A jack shelf sticks out from a vehicle's end wall and needs bracing from above. Take the corner of shelf and wall as datum.

1. The brace stands in line with an 8 mm lengthwise chassis plate behind the wall, which reaches 218 mm above the shelf's top.
2. The jack's axis is 127 mm out from the wall. It may press down with 11 kN, a moment of 1.4 kNm at the wall, shared with bracing below the shelf.
3. A turning coupling, Ø40, reaches into the brace's plane 82 mm out and 41 mm up.
4. A lifting plate comes down to 140 mm above the shelf.
5. The load comes and goes with every lift, so the end of the brace mustn't start a crack in the shelf.

Make 80 a year.

A plain triangle long enough to reach under the load would run through the coupling. So the brace has a tall part beside the wall and a low tail beneath the coupling.

It is 8 mm S355, the same thickness as the chassis plate behind, so the force goes straight on through the wall. It stands 115 mm high, 25 mm below the lowered lifting plate, and is 12 mm wide at the top. Its sloping edge runs down toward a point 62 mm from the wall, and a tail 10 mm high reaches out to 100 mm.

The throat between slope and tail has a radius of 30 mm. That follows the coupling with about 11 mm of clearance and avoids a sharp inner corner. The low tail bends with the shelf, so stiffness fades out gradually at its tip. One laser cut makes the whole shape.

CAD program (CadQuery, mm):

```python
"""Upper gusset."""

import cadquery as cq

RAIL_T = 8
UPPER_GUSSET, GUSSET_TAIL, GUSSET_R = (62, 115, 12), (100, 10), 30  # width at the tail, height, width at the top; the tail runs under the jaw coupling

width, height, top = UPPER_GUSSET
throat = (width, GUSSET_TAIL[1])

result = (
    cq.Workplane("XY")
    .polyline([(0, 0), (GUSSET_TAIL[0], 0), GUSSET_TAIL, throat, (top, height), (0, height)])
    .close()
    .extrude(RAIL_T)
    .edges("|Z")
    .edges(cq.selectors.NearestToPointSelector((*throat, RAIL_T / 2)))
    .fillet(GUSSET_R)
)
```
